We need 120 a year of the member that closes the front or rear of a bench machine's base and carries one end of its bed, up to 300 N. It stands between walls 764 mm apart; in mm from the middle and up from the bench, side sills take M5 screws at ±374.5, heights 63 and 89; the bed's end has M6 threads at ±24 and ±76, height 42, and must be shifted slightly to square it; an outer panel lies flat on the member with M4 screws at ±166 and ±342, height 43; and the floor screws up from height 30 with M4 screws at ±130 and ±280. Seven buttons with 20 mm nuts reach through from -79 to 83 at height 69, and a stop switch, 32 wide and 38 high, at 315, height 71; the panel's fold limits the top to height 104.

The member is a beam that must let switches through. It is sawn from 12 x 70 aluminium flat bar, with windows and counterbores milled and the holes jig-drilled. At 764 long it would fill the whole gap between the walls, and a bar sawn slightly long would hold them off the sills. So it is sawn to 763 ±0.5, which leaves at least 0.5 mm of the gap free, with the holes set out from the middle.

The button window is 204 x 28 and leaves a 25 mm strip below it. If that strip alone carried 300 N at mid-span, the moment of 300 x 749 / 4 = 56 N·m would stress it to about 45 MPa, well within 6063-T6. The stop switch gets a 42 x 44 window, and there is another at the opposite end.

The bed's screws sit in counterbores 6.5 deep, so M6 cap heads lie below the outer panel. Their 6.6 mm holes give 0.3 mm each way for squaring the bed. The lower corner screws are countersunk for the same flat face; the upper ones pass through the panel as well.

The model, in CadQuery:

```python
"""Cross member."""

import cadquery as cq

PITCH = {3: 0.5, 4: 0.7, 5: 0.8, 6: 1, 8: 1.25, 10: 1.5}
TAP_DRILL = {3: 2.5, 4: 3.3, 5: 4.2, 6: 5, 8: 6.8, 10: 8.5}
CLEARANCE = {3: 3.4, 4: 4.5, 5: 5.5, 6: 6.6}
COUNTERBORE = {5: 10, 6: 11}
SUNK_HEAD = 2.24  # times the thread, ISO 10642
POCKET_R = 6
SIDES = (-1, 1)

WIDTH = 780
BASE = 30
WALL_T = 8
INNER = WIDTH / 2 - WALL_T
CROSS_T, CROSS_H = 12, 70
CROSS_L = 763  # sawn to ±0.5, shorter than the gap, so that the walls close on the sills
SILL_T = 15
SILL_X = INNER - SILL_T / 2
CORNER_LOW, CORNER_HIGH = 63, 89
STRIP_SCREWS = [(x, 43) for x in (-342, -166, 166, 342)]
FLOOR_X = (-280, -130, 130, 280)
BUTTON_Z = 69
STOP_AT = (315, 71)
MEMBER_WINDOWS = [((2, BUTTON_Z), (204, 28))] + [((s * STOP_AT[0], STOP_AT[1]), (42, 44)) for s in SIDES]  # middle, size
BEAM_T = 30
BEAM_PORTS, PORT_Z = (-76, -24, 24, 76), -18


def tapped(m, depth):
    """A blind thread, with the tap drill's room under it."""
    core, floor = TAP_DRILL[m], depth + 1.6 * PITCH[m]
    return (
        cq.Workplane("XZ")
        .polyline([(0, 0), (m / 2, 0), (m / 2, depth), (core / 2, depth), (core / 2, floor), (0, floor + 0.3 * core)])
        .close()
        .revolve(360, (0, 0), (0, 1))
    )


BED_BOLTS = [(v, BASE + BEAM_T + PORT_Z) for v in BEAM_PORTS]
BED_SEAT = 6.5  # cap screws in clearance holes: the bed is knocked square before they are tightened

member = (
    cq.Workplane("XZ")
    .center(0, BASE + CROSS_H / 2)
    .rect(CROSS_L, CROSS_H)
    .extrude(-CROSS_T)
)

for middle, size in MEMBER_WINDOWS:
    window = cq.Workplane("XZ").pushPoints([middle]).rect(*size).extrude(-CROSS_T).edges("|Y").fillet(POCKET_R)
    member = member.cut(window)

member = (
    cq.Workplane("XZ")
    .add(member.val())
    .pushPoints(BED_BOLTS)
    .cboreHole(CLEARANCE[6], COUNTERBORE[6], BED_SEAT)
    .pushPoints([(s * SILL_X, CORNER_LOW) for s in SIDES])
    .cskHole(CLEARANCE[5], SUNK_HEAD * 5, 90)
    .pushPoints([(s * SILL_X, CORNER_HIGH) for s in SIDES])
    .hole(CLEARANCE[5])
    .pushPoints(STRIP_SCREWS)
    .hole(4)
)

for x in FLOOR_X:
    member = member.cut(tapped(4, 10).translate((x, CROSS_T / 2, BASE)))

result = member
```
